- Carries a track roller under a carriage deck and sets its play against a guide rod.
- Heights are measured from the deck's underside.
- Deck: reamed hole 6.5, 7 thick. Above it is a round space, diameter 17 and 10.5 high, for an M6 washer (1.6) and lock nut (7 high).
- Below the deck: a spacer 5 long, outside diameter 16, bore 8; then the roller, bore 8, 14 wide, whose inner ring has an outside diameter of 12.
- The roller must shift at least 0.5 mm either way across the rail. It is set from above with the carriage on its rail, and held while the nut is tightened.
- Load: 820 N across the pin at the roller's middle; up to 13 N m of bending at the deck.
- Yearly need: 1,200.

Setting the play calls for two axes in one pin. It is turned from 42CrMo4 bar, quenched and tempered to a yield of at least 750 MPa: first the 8 mm journal and head, then pilot and thread, 0.7 mm off centre. Turning the pin shifts the roller 0.7 mm either way. The 6.48 mm pilot still lies inside the journal's outline (3.24 + 0.7 = 3.94 against 3.995 mm), so roller and spacer slide on over it.

The journal is 18.5 mm long under a 19 mm stack. The nut therefore clamps ring and spacer, and not the journal's end. The 11 mm head touches the inner ring only.

Bending is carried by the clamped face of the spacer. With the thread 0.7 mm off centre, it stays shut above 13 / (0.0025 - 0.0007) = 7.2 kN at worst, which is 359 MPa in an M6 thread. Tightening adds some 170 MPa of torsion at a thread friction of 0.14, together √(359² + 3 × 170²) = 464 MPa, and cold-drawn 11SMnPb30 yields at about 410 MPa. A thread of that steel would yield before the spacer is clamped hard enough. At a yield of 750 MPa, 42CrMo4 bears up to 7.2 × 750 / 464 = 11.6 kN, which leaves room for a torque wrench's scatter.

A 3 mm hexagon socket in the thread's end lets a key turn and hold the pin from above.

The model, in FreeCAD:

```python
"""Eccentric pin. Its head's shoulder lies on z = 0, 19 mm below the deck's underside; the thread points up."""

import math
import FreeCAD as App
import Part
from FreeCAD import Vector

DRILL_POINT = 140
LEAD_IN = 0.5
JOURNAL_PLAY = 0.01
NOSE_D = 11  # shoulders that touch an inner ring only
ROD_Z = -10.5
SEAM_Z = 19
DECK_T = 17.5
ROLLER_BORE = 8
ROLLER_W = 14
SPACER_L = SEAM_Z - ROD_Z - ROLLER_W / 2 - DECK_T
PIN_HOLE = 6.5
PIN_PLAY = 0.02
ECCENTRICITY = 0.7
PIN_HEAD_T = 2
PIN_JOURNAL_L = ROLLER_W + SPACER_L - 0.5
PIN_PILOT_L = 6
PIN_L = 35.5
PIN_KEY, PIN_KEY_DEPTH, PIN_KEY_DRILL = 3, 3.5, (3.1, 4.5)


def drilled(d, depth, point=DRILL_POINT):
    tip = d / 2 / math.tan(math.radians(point / 2))
    hole = Part.makeCylinder(d / 2, depth, Vector(0, 0, -depth))
    return hole.fuse(Part.makeCone(0, d / 2, tip, Vector(0, 0, -depth - tip)))


offset = ECCENTRICITY

pilot, pilot_end = (PIN_HOLE - PIN_PLAY) / 2, PIN_JOURNAL_L + PIN_PILOT_L

stem = Part.makeCylinder(pilot, PIN_PILOT_L, Vector(0, 0, PIN_JOURNAL_L - LEAD_IN)).multiFuse([
    Part.makeCone(pilot, 6 / 2, LEAD_IN, Vector(0, 0, pilot_end - LEAD_IN)),
    Part.makeCylinder(6 / 2, PIN_L - LEAD_IN - pilot_end, Vector(0, 0, pilot_end)),
    Part.makeCone(6 / 2, 6 / 2 - LEAD_IN, LEAD_IN, Vector(0, 0, PIN_L - LEAD_IN)),
])

# a key turns and holds it from above
key_r = PIN_KEY / 2 / math.cos(math.radians(30))
corners = [Vector(key_r * math.cos(math.radians(60 * i)), key_r * math.sin(math.radians(60 * i)), PIN_L - PIN_KEY_DEPTH)
           for i in range(6)]
key = Part.Face(Part.makePolygon(corners + corners[:1])).extrude(Vector(0, 0, PIN_KEY_DEPTH))
stem = stem.cut(key).cut(drilled(*PIN_KEY_DRILL).translated(Vector(0, 0, PIN_L)))

# 42CrMo4, quenched and tempered: yield at least 750 MPa, for the thread
head = Part.makeCylinder(NOSE_D / 2, PIN_HEAD_T, Vector(0, 0, -PIN_HEAD_T))
journal = Part.makeCylinder((ROLLER_BORE - JOURNAL_PLAY) / 2, PIN_JOURNAL_L)
pin = head.fuse(journal).fuse(stem.translated(Vector(0, -offset, 0))).removeSplitter()

result = pin
Part.show(result)
```
